- Job: close the underside of a spraying drone's nose, and carry its pump, hose fittings and camera.
- Datum O on the centreline: x across, v aft and w up, on axes pitched 10° nose down.
- The deck above is level, its underside 58.5 mm below O. M3 threads lie at x ±95, 160 mm ahead of O, and x ±38, 312 mm ahead.
- Pump, 390 g: hangs at w −52 from four M4 screws, x 33 and 72, v −179 and −241.
- Three hose fittings at w −52, v −291, x −15 and ±87, one M3 screw each.
- Camera on the front, v −352, w −33: M3 screws at x ±26, cable between.
- Cables to the pump, radars and flow meter outside pass through three grommets, which need 11 mm holes.
- Leg sockets, 30 mm across, pass through from (±114, 205 ahead) at the deck, leaning 22.9° outward and forward.
- Arm roots pass out at the rear sides, beyond x ±130, from 193 mm ahead of O backward.
- The upper cover's skirt laps the sides at x ±143. Its lower edge climbs from 62 mm below O, 349 mm ahead, to 27 mm below, 318 mm ahead, and on to 7 mm below, 197 mm ahead.
- Fertiliser, mist, rinsing; 400 a year.

The tray has to hold a pump and live in fertiliser, so it is glass-filled nylon, injection moulded with a 2.5 mm wall.

It is an open tub that leaves the mould vertically. The sides have 1° of draft. The openings for legs and roots lean 3.5°, so the mould's halves shut on each other there and need no side cores.

The floor follows the 10° slope, which gives the pump and fittings one flat mounting face. The deck is level, so four screw wells of different depths rise from the floor to meet it. Their mouths open downward, so the tray comes off from below once the legs are off.

Water that gets in runs to the nose, where two 5 mm drains sit at the floor's lowest edge.

The holes for pump inserts, fittings, grommets, camera and drains are drilled in a jig after moulding. That keeps the mould plain for 400 a year.

The model, in FreeCAD:

```python
"""Nose tray. X runs across, Y level aft and Z straight up from the ground; the brief's datum O lies at (0, 0, 386)."""

import math
import FreeCAD as App
import Part
from FreeCAD import Vector


def sin(angle):
    return math.sin(math.radians(angle))


def cos(angle):
    return math.cos(math.radians(angle))


def tan(angle):
    return math.tan(math.radians(angle))


UP = Vector(0, 0, 1)
BOTH = (1, -1)
CLEAR = {3: 3.4, 4: 4.5, 5: 5.5, 6: 6.6}


def rod(at, way, d, length, end_d=None):
    """A round boss or hole from that place; with end_d it is tapered."""
    if end_d:
        return Part.makeCone(d / 2, end_d / 2, length, at, way)
    return Part.makeCylinder(d / 2, length, at, way)


def faceted(facets, inset=0):
    """The convex body behind (point, outward direction) facets; all have a mirror image in X."""
    planes = [(Vector(point), Vector(out)) for point, out in facets]
    planes += [(Vector(-point.x, point.y, point.z), Vector(-out.x, out.y, out.z)) for point, out in planes if out.x]
    body = Part.makeBox(2000, 2000, 2000, Vector(-1000, -1000, -1000))
    for point, out in planes:
        out.normalize()
        outside = Part.makeBox(6000, 6000, 6000, Vector(-3000, -3000, 0))
        outside = outside.transformed(App.Placement(point - out * inset, App.Rotation(UP, out)).toMatrix())
        body = body.cut(outside)
    return body.Solids[0]


def flared(points, z, height):
    """A block on the rectangle around points at height z, which widens by the shut-off's lean toward its other end."""
    xs, ys = [p[0] for p in points], [p[1] for p in points]
    wires = []
    for level, grow in ((z, 0), (z + height, abs(height) * tan(SHUT_OFF))):
        x0, x1 = min(xs) - grow, max(xs) + grow
        y0, y1 = min(ys) - grow, max(ys) + grow
        wires.append(Part.makePolygon([Vector(x, y, level) for x, y in ((x0, y0), (x1, y0), (x1, y1), (x0, y1), (x0, y0))]))
    return Part.makeLoft(wires, True, True)


FRAME_Z, SLOPE = 386, 10  # the frame's middle, which is the brief's O, above the ground, and its slope, nose down
ARM_STEP = 30.5  # the front arms lie this much lower
FRONT_Z = FRAME_Z - ARM_STEP
FRAME_AFT, FRAME_UP = Vector(0, cos(SLOPE), sin(SLOPE)), Vector(0, -sin(SLOPE), cos(SLOPE))


def on_frame(x, v, w):
    """A point given across, along and square to the sloping frame."""
    return Vector(x, 0, FRAME_Z) + FRAME_AFT * v + FRAME_UP * w


WALL = 2.5
DRAFT = 1
SHUT_OFF = 3.5  # the lean of windows and notches, where the mould's halves shut on each other
DECK_T, ROOT_H = 3, 50
FRONT_DECKS = (FRONT_Z - ROOT_H / 2 - DECK_T, FRONT_Z + ROOT_H / 2)  # undersides of the lower and upper deck


def well(x, y, seat, size, length=90):
    """A screw well that stands on a deck at height seat and opens toward -Z: its boss, and its hole."""
    mouth = 2 * size + 1
    down = Vector(0, 0, -1)
    boss = rod(Vector(x, y, seat), down, mouth + 4, length, end_d=mouth + 4 + 2 * length * tan(0.6))
    hole = rod(Vector(x, y, seat - WALL), down, mouth, length, end_d=mouth + 2 * length * tan(0.6))
    hole = hole.fuse(rod(Vector(x, y, seat), down, CLEAR[size], WALL))
    return boss, hole


def past_rim(line):
    """All that lies above a rim, which is given as seen from the side."""
    points = [(-450, line[0][1]), *line, (450, line[-1][1]), (450, FRAME_Z + 250), (-450, FRAME_Z + 250), (-450, line[0][1])]
    return Part.Face(Part.makePolygon([Vector(-300, y, z) for y, z in points])).extrude(Vector(600, 0, 0))


NOSE_FLOOR, NOSE_FACE, NOSE_BELT = -52, -352, -14  # on the frame
TRAY_SIDE, TRAY_LAP = 140.5, 3  # the trays' rims lie inside the covers' skirts
NOSE_FACETS = [
    (on_frame(0, 0, NOSE_FLOOR), -FRAME_UP),
    (on_frame(0, NOSE_FACE, 0), -FRAME_AFT),
    ((TRAY_SIDE, 0, 340), (1, 0, -tan(DRAFT))),
    (on_frame(TRAY_SIDE - 0.5, 0, NOSE_BELT), Vector(1, 0, 0) - FRAME_UP * tan(9)),
    (on_frame(64, NOSE_FACE, 0), Vector(cos(40), 0, 0) - FRAME_AFT * sin(40)),
    (on_frame(64, NOSE_FACE, NOSE_BELT), Vector(cos(40), 0, 0) - FRAME_AFT * sin(40) - FRAME_UP * tan(7)),
    ((0, -346, 322), (0, -1, -tan(0.6))),
    ((0, -131, 386), (0, 1, -tan(0.6))),
    ((0, 0, 420), UP),
]
NOSE_RIM = [(-346, 324 + TRAY_LAP), (-315, 359 + TRAY_LAP), (-200, 378.5 + TRAY_LAP), (-165, 383.5), (-131, 383.5)]
NOSE_WELLS = [(s * x, y) for x, y in ((95, -160), (38, -312)) for s in BOTH]
ROOT_NOTCH_X, ROOT_NOTCH_Y = 130, 194.5  # the trays are open where the roots pass
CAMERA_W, CAMERA_SCREW_X = -33, 26
PUMP_V, PUMP_PORT_X = -210, -15
PUMP_FEET = [(x, PUMP_V + s * 31) for x in (33, 72) for s in BOTH]
PUMP_INSERT_D = 5.6
MANIFOLD_V = -291
SPLITTER_X = 87
MANIFOLD_FEET = [(PUMP_PORT_X, MANIFOLD_V), (SPLITTER_X, MANIFOLD_V), (-SPLITTER_X, MANIFOLD_V)]
NOSE_GROMMETS = [(102, -186), (18, -272), (-46, -166)]  # for the leads of pump, radars and flow meter
GROMMET_HOLE = 11
NOSE_DRAINS, DRAIN_D = [(s * 48, NOSE_FACE + 7) for s in BOTH], 5  # at the floor's low end
NOSE_BORES = [
    *(rod(on_frame(x, v, NOSE_FLOOR), FRAME_UP, PUMP_INSERT_D, WALL) for x, v in PUMP_FEET),
    *(rod(on_frame(x, v, NOSE_FLOOR), FRAME_UP, CLEAR[3], WALL) for x, v in MANIFOLD_FEET),
    *(rod(on_frame(x, v, NOSE_FLOOR), FRAME_UP, GROMMET_HOLE, WALL) for x, v in NOSE_GROMMETS),
    *(rod(on_frame(x, v, NOSE_FLOOR), FRAME_UP, DRAIN_D, WALL) for x, v in NOSE_DRAINS),
    *(rod(on_frame(s * CAMERA_SCREW_X, NOSE_FACE, CAMERA_W), FRAME_AFT, CLEAR[3], WALL) for s in BOTH),
    rod(on_frame(0, NOSE_FACE, CAMERA_W), FRAME_AFT, 10, WALL),
]


def tray_body(facets, inset):
    body = faceted(facets, 4).makeOffsetShape(4 - inset, 1e-4, inter=True, join=0)
    return Part.makeSolid(body.Shells[0])


def root_notch(side, z):
    """The opening for a root and its decks in a tray's side, from height z upward."""
    return flared([(side * ROOT_NOTCH_X, -ROOT_NOTCH_Y), (side * 200, -100)], z, 130)


LEG_NOTCH = [(122, -234), (150, -234), (150, -196), (122, -196)]  # where a front leg's window breaks through the tray's side


def leg_window(side, z0, z1):
    """The opening for a leg socket that passes a tray's floor between two heights."""
    seat, lift = leg_point(side, FRONT_DECKS[0]), skid_plane(side)[2]
    low, high = leg_point(side, z0), seat + lift * ((z1 - seat.z) / lift.z)
    run = Vector(high.x - low.x, high.y - low.y, 0)
    middle = Vector((low.x + high.x) / 2, (low.y + high.y) / 2, 0)
    half = (run.Length + 3) / 2
    run.normalize()
    across = Vector(-run.y, run.x, 0)
    slots = []
    for z, r in ((z1, LEG_SOCKET_D / 2 + 2), (z1 - 60, LEG_SOCKET_D / 2 + 2 + 60 * tan(SHUT_OFF))):
        a, b = middle - run * half + UP * z, middle + run * half + UP * z
        slots.append(Part.Wire([
            Part.LineSegment(a - across * r, b - across * r).toShape(),
            Part.Arc(b - across * r, b + run * r, b + across * r).toShape(),
            Part.LineSegment(b + across * r, a + across * r).toShape(),
            Part.Arc(a + across * r, a - run * r, a - across * r).toShape(),
        ]))
    window = Part.makeLoft(slots, True, True)
    return window.fuse(flared([(side * x, y) for x, y in LEG_NOTCH], z1, -60)).removeSplitter()


SKID_D = 25
SKID_X = 174
SKID_SPLAY = 10
SKID_TOE = 1.3
SKID_KNEE = -327.4  # the front bend, in the skid's plane
LEG_RAKE = 20.7
LEG_SOCKET_D = 30


def skid_plane(side):
    """The skid plane's origin, and its directions along and up."""
    along = Vector(side * sin(SKID_TOE), cos(SKID_TOE), 0)
    up = Vector(-side * cos(SKID_TOE) * sin(SKID_SPLAY), sin(SKID_TOE) * sin(SKID_SPLAY), cos(SKID_SPLAY))
    return Vector(side * SKID_X, 0, SKID_D / 2), along, up


def leg_point(side, z):
    """The point on the front leg's axis at height z."""
    origin, along, up = skid_plane(side)
    knee = origin + along * SKID_KNEE
    way = up * cos(LEG_RAKE) + along * sin(LEG_RAKE)
    return knee + way * ((z - knee.z) / way.z)


bosses, holes = zip(*(well(x, y, FRONT_DECKS[0], 3) for x, y in NOSE_WELLS))

room = tray_body(NOSE_FACETS, WALL)
for boss in bosses:
    room = room.cut(boss)

windows = [leg_window(s, 290, 307) for s in BOTH]
notches = [root_notch(s, FRONT_DECKS[0] - 6.5) for s in BOTH]

part = tray_body(NOSE_FACETS, 0)
for body in (room, *holes, *windows, past_rim(NOSE_RIM), *notches, *NOSE_BORES):
    part = part.cut(body)

result = part.removeSplitter()
Part.show(result)
```
